A robot's elbow needs a cover for its motors, belts and cables, proof against dust and splashes, 2,000 a year. Coordinates (forward, up) start at the elbow axis and heights at the housing's side face. One motor, 80 mm square at (−68, −64), reaches 153 mm high; the other equipment reaches 115. The housing has M6 threads at (−132, 92), (−10, 95), (72, 84), (−166, −14), (−137, −95) and (8, −113), each with a 2.5 mm spacer. Its as-cast side face, and a wall facing rearward at 140 mm forward, carry a foam bead squeezed from 4 to 2.5 mm. Outside, a blanking cap, a cable gland and an air fitting, all M16 × 1.5, stand at (−42, 38), (−80, 38) and (−121, 33), and need shelter from knocks. A user's plate rests at height 134 on (1, 34), (122, 34), (1, −86) and (122, −86), with M6 screws at the first three.

The cover is a deep shell, open toward the housing and in front, with threads in it. Sheet metal would need welding for that. A gravity die gives the drafted shape in A356 at 2,000 a year, with 4.5 mm walls.

Most of the side lies 128 mm above the housing, enough for the 115 mm of equipment. Only over the tall motor does a square bulge rise to 161 mm, which leaves 3.5 mm above the motor's end. A smaller hump stands beside it.

The rim and front edge are milled to stand 2.5 mm off the housing, so the bead is squeezed evenly along its as-cast faces. Flutes in the outer wall bring the six screw heads down to 8 mm above the housing. The screws stay short and their holes lie outside the sealed room.

The fittings sit in an oval recess with a thicker floor, 7 to 7.5 mm at their threads. It shelters only their lowest 10.5 mm: the cap, gland and air fitting, 14, 24 and 30 mm tall, stand 3.5, 13.5 and 19.5 mm proud of the side. The bulge and the hump below them stand higher and take a knock from there. One from above or behind meets a rib, cast on the side along the recess's upper and rear edges. It is 22 mm high, 2.5 mm more than the air fitting needs. Four bosses, milled to one height, carry the user's plate; three are tapped M6. Boss and wall are only 10.5 mm thick there, while the threads are cut 12 mm deep and the drill's point goes to 15.5 mm, so these holes would open into the sealed room. A 7 mm pad inside the wall behind each makes 17.5 mm and keeps the hole blind, with or without a plate. The pads end 116.5 mm above the housing, 1.5 mm clear of the equipment.

CAD program (build123d, mm):

```python
"""Elbow cover. X runs forward, Y outward and Z up. The housing's side face lies at Y = -26, so a height above it is Y + 26."""

import functools
import math
from collections import namedtuple
from build123d import *

Cut = namedtuple("Cut", "kind name side level spots d depth")


def polar(r, angle, centre=(0, 0)):
    return centre[0] + r * math.cos(math.radians(angle)), centre[1] + r * math.sin(math.radians(angle))


def heading(a, b):
    return math.degrees(math.atan2(b[1] - a[1], b[0] - a[0]))


def corners(*points):
    """The outline of a polygon (u, v, corner radius)."""
    loop = []
    for a, p, b in zip(points[-1:] + points[:-1], points, points[1:] + points[:1]):
        turn = (heading(p, b) - heading(a, p) + 180) % 360 - 180
        r = math.copysign(p[2], turn)
        loop.append((*polar(r / math.cos(math.radians(turn / 2)), heading(a, p) + 90 + turn / 2, p), r))
    return loop


def oblong(u0, u1, v0, v1, r):
    return corners((u0, v0, r), (u1, v0, r), (u1, v1, r), (u0, v1, r))


def disc(d, at=(0, 0)):
    return [(*at, d / 2)]


def grown(outline, by):
    return [(u, v, r + by) for u, v, r in outline]


def arcs(outline):
    """Each circle of an outline, with the directions of the outward normal where the outline joins and leaves it."""
    normals = [heading(a, b) - math.degrees(math.acos((a[2] - b[2]) / math.dist(a[:2], b[:2]))) for a, b in zip(outline, outline[1:] + outline[:1])]
    return [(c, a, a + (b - a) % 360 - 360 * (c[2] < 0)) for c, a, b in zip(outline, normals[-1:] + normals[:-1], normals)]


def face(name, side, level, outline, stock=5):
    """A machined face at that level, with the casting's stock above it."""
    return Cut("face", name, side, level + stock * int(side[0] + "1"), outline, 0, stock)


def spot(name, side, level, spots, d, stock=5):
    return Cut("pocket", name, side, level + stock * int(side[0] + "1"), spots, d, stock)


bore, pocket, drill, tap, ream = (functools.partial(Cut, kind) for kind in ("bore", "pocket", "drill", "tap", "ream"))
STOCK = 3  # on cast faces that are machined
PITCH = {3: 0.5, 4: 0.7, 5: 0.8, 6: 1, 8: 1.25, 10: 1.5, 16: 1.5}  # M16 is the fine thread of plugs and glands
CLEAR = {3: 3.4, 4: 4.5, 5: 5.5, 6: 6.6, 8: 9, 10: 11}
MOTOR_3 = (-68, -64)
ROLL_BACK = 140
ELBOW_FACE = -26
COVER_SIDE = 102
COVER_WALL = 4.5
COVER_LINE = corners((-128, -127, 26), (190, -120, 26), (190, 66, 26), (10, 114, 800), (-143, 105, 14), (-208, -12, 170))
COVER_CROWN = corners((-124, -123, 26), (190, -116, 26), (190, 57, 26), (10, 96, 700), (-146, 80, 24), (-198, -18, 140))
COVER_GAP = 2.5
COVER_RIM, COVER_FRONT = ELBOW_FACE + COVER_GAP, ROLL_BACK - COVER_GAP
COVER_SCREWS = [(-132, 92), (-10, 95), (72, 84), (-166, -14), (-137, -95), (8, -113)]
BULGE, BULGE_SIDE = oblong(MOTOR_3[0] - 52, MOTOR_3[0] + 52, MOTOR_3[1] - 52, MOTOR_3[1] + 52, 14), 135
PLUG_HUMP, PLUG_HUMP_SIDE = oblong(-114, -64, -40, 4, 12), 126
RECESS, RECESS_FLOOR, SOCKET_SEAT = [(-38, 38, 27), (-120, 33, 23)], 93, 91.5
# A rib above and behind the recess shelters the fittings, which reach 121.5; the negative radius is its hollow side
GUARD, GUARD_SIDE = [(-24, 71, 3.5), (-120, 33, 31), (-148, 8, 3.5), (-120, 33, -24)], 124
USER_PORTS = [(-42, 38), (-80, 38), (-121, 33)]
USER_BOX_SEAT = 108
USER_BOSSES, USER_REST = [(122, 34), (1, 34), (1, -86)], (122, -86)
USER_PAD_D, USER_PAD_END = 16, 90.5  # a pad inside the wall behind each tapped boss keeps its hole blind
COVER_GRIP = 8
COVER_CUTS = [
    face("joint face", "-Y", COVER_RIM, grown(COVER_LINE, 4)),
    face("front edge", "+X", COVER_FRONT, oblong(-45, 125, -140, 100, 12), 6.5),
    spot("sprue", "-Y", RECESS_FLOOR - 2 * COVER_WALL + 0.5, USER_PORTS[1:2], 20, 120),
    drill("screw holes", "-Y", COVER_RIM, COVER_SCREWS, CLEAR[6], COVER_GRIP + 1),
    spot("socket seats", "+Y", SOCKET_SEAT, USER_PORTS, 26, 2),
    tap("sockets", "+Y", SOCKET_SEAT, USER_PORTS, 16, 11),
    spot("equipment seats", "+Y", USER_BOX_SEAT, [*USER_BOSSES, USER_REST], 26, 4),
    tap("equipment holes", "+Y", USER_BOX_SEAT, USER_BOSSES, 6, 12)]


def plane(axis, level):
    return {"X": Plane.YZ.offset(level), "Y": Plane.XZ.offset(-level), "Z": Plane.XY.offset(level)}[axis[-1]]


def way(side):
    return Vector(*(int(side[0] + "1") * (side[1] == axis) for axis in "XYZ"))


def seat(side, level, at=(0, 0), turn=0):
    """A place on a face, with its z along that side."""
    flat = plane(side, level)
    return Plane(flat.from_local_coords(tuple(at)), flat.x_dir, way(side)).location * Rot(0, 0, turn)


def sketch(outline):
    if len(outline) == 1:
        return Face(Wire.make_circle(outline[0][2], Plane((*outline[0][:2], 0))))
    bows = [[polar(c[2], angle, c) for angle in (a, (a + b) / 2, b)] for c, a, b in arcs(outline)]
    return Face(Wire([edge for bow, after in zip(bows, bows[1:] + bows[:1]) for edge in (Edge.make_three_point_arc(*bow), Edge.make_line(bow[2], after[0]))]))


def lofted(axis, *sections, first=0, last=0):
    """A body along an axis through sections (level, outline); first and last round its end faces."""
    faces = [plane(axis, level) * sketch(outline) for level, outline in sections]
    with BuildPart() as body:
        if all(outline == sections[0][1] for _, outline in sections):
            extrude(faces[0], sections[-1][0] - sections[0][0], way("+" + axis[-1]))
        else:
            loft(faces, ruled=True)
        for end, radius in ((faces[0], first), (faces[-1], last)):
            if radius:
                fillet(min(body.faces().filter_by(GeomType.PLANE), key=lambda f: (f.center() - end.center()).length).edges(), radius)
    return body.part


def prism(axis, start, end, outline):
    with BuildPart() as body:
        extrude(plane(axis, start) * sketch(outline), end - start, way("+" + axis[-1]))
    return body.part


def drafted(axis, root, end, outline, angle=2, edge=0):
    """A boss that narrows from its root to its end."""
    return lofted(axis, (root, outline), (end, grown(outline, -abs(end - root) * math.tan(math.radians(angle)))), last=edge)


def revolved(points):
    with BuildPart() as body:
        with BuildSketch(Plane.XZ):
            Polygon(*points, align=None)
        revolve(axis=Axis.Z)
    return body.part


def cutter(cut):
    """What one hole of a table takes away, with its mouth at the origin."""
    r, depth, point = cut.d / 2, cut.depth, math.tan(math.radians(31))
    if cut.kind in ("tap", "ream"):
        pilot, floor = pilot_hole(cut)
        wall = [(r, 0), (r, -depth), (pilot / 2, -depth), (pilot / 2, -floor), (0, -floor - pilot / 2 * point)]
    elif cut.kind == "countersink":
        wall = [(r, 0), (r - depth, -depth), (0, -depth)]
    elif cut.kind == "bore":
        wall = [(r + 0.5, 0), (r, -0.5), (r, -depth), (0, -depth)]
    else:
        wall = [(r, 0), (r, -depth), (0, -depth - r * point * (cut.kind == "drill"))]
    return revolved([(0, 0), *wall][::-1])


def pilot_hole(cut):
    """Diameter and depth of the drilled hole under a thread or a reamed hole."""
    if cut.kind == "tap":
        return round(cut.d - PITCH[cut.d] + 0.01, 1), cut.depth + 2 * PITCH[cut.d]
    return cut.d - (0.2 if cut.d <= 13 else 0.5), cut.depth + 1


def machine(cuts):
    """Takes a table of faces and holes off the part being built."""
    holes = []
    for cut in cuts:
        if cut.kind == "face":
            add(prism(cut.side, cut.level, cut.level - cut.depth * int(cut.side[0] + "1"), cut.spots), mode=Mode.SUBTRACT)
        else:
            hole = cutter(cut)
            holes += [seat(cut.side, cut.level, at) * hole for at in cut.spots]
    add(holes, mode=Mode.SUBTRACT)


def bosses(axis, root, end, spots, d, angle=8, edge=2):
    return [drafted(axis, root, end, disc(d, at), angle, edge) for at in spots]


def cover_body(wall, rim=COVER_RIM - STOCK):
    """The elbow cover's outside, or the room that lies a wall inside it."""
    with BuildPart() as body:
        add(lofted("Y", (rim - bool(wall), grown(COVER_LINE, -wall)), (COVER_SIDE - wall, grown(COVER_CROWN, -wall)), last=18))
        add(drafted("Y", COVER_SIDE - 22, BULGE_SIDE - wall, grown(BULGE, -wall), 3, 8 - wall))
        add(drafted("Y", COVER_SIDE - 8, PLUG_HUMP_SIDE - wall, grown(PLUG_HUMP, -wall), 6, 7 - wall))
        add(drafted("Y", COVER_SIDE + 1, RECESS_FLOOR - 2 * wall, grown(RECESS, wall), 20), mode=Mode.SUBTRACT)
        for at in COVER_SCREWS:
            flute = [(*at, 6.5 + wall), (*polar(30, heading((0, 0), at) if at[0] < -130 else math.copysign(90, at[1]), at), 8 + wall)]
            add(drafted("Y", rim - 2 if wall else ELBOW_FACE + COVER_GRIP, COVER_SIDE + 1, flute, -1.1), mode=Mode.SUBTRACT)
    return body.part


def cover_skin():
    with BuildPart() as skin:
        add(cover_body(0))
        add(bosses("Y", COVER_SIDE - 3, USER_BOX_SEAT + 2, [*USER_BOSSES, USER_REST], 20, edge=0))
        fillet(skin.edges(Select.NEW), 2)
        add(drafted("Y", COVER_SIDE - 3, GUARD_SIDE, GUARD, 3, 1))
        split(bisect_by=Plane((COVER_FRONT + 1, COVER_SIDE, 0), z_dir=(*polar(1, 2.1), 0)), keep=Keep.BOTTOM)
    return skin.part


with BuildPart() as cover:
    add(cover_skin())
    add(cover_body(COVER_WALL), mode=Mode.SUBTRACT)
    add(bosses("Y", COVER_SIDE - COVER_WALL + 1, USER_PAD_END, USER_BOSSES, USER_PAD_D))
    machine(COVER_CUTS)

result = cover.part
```
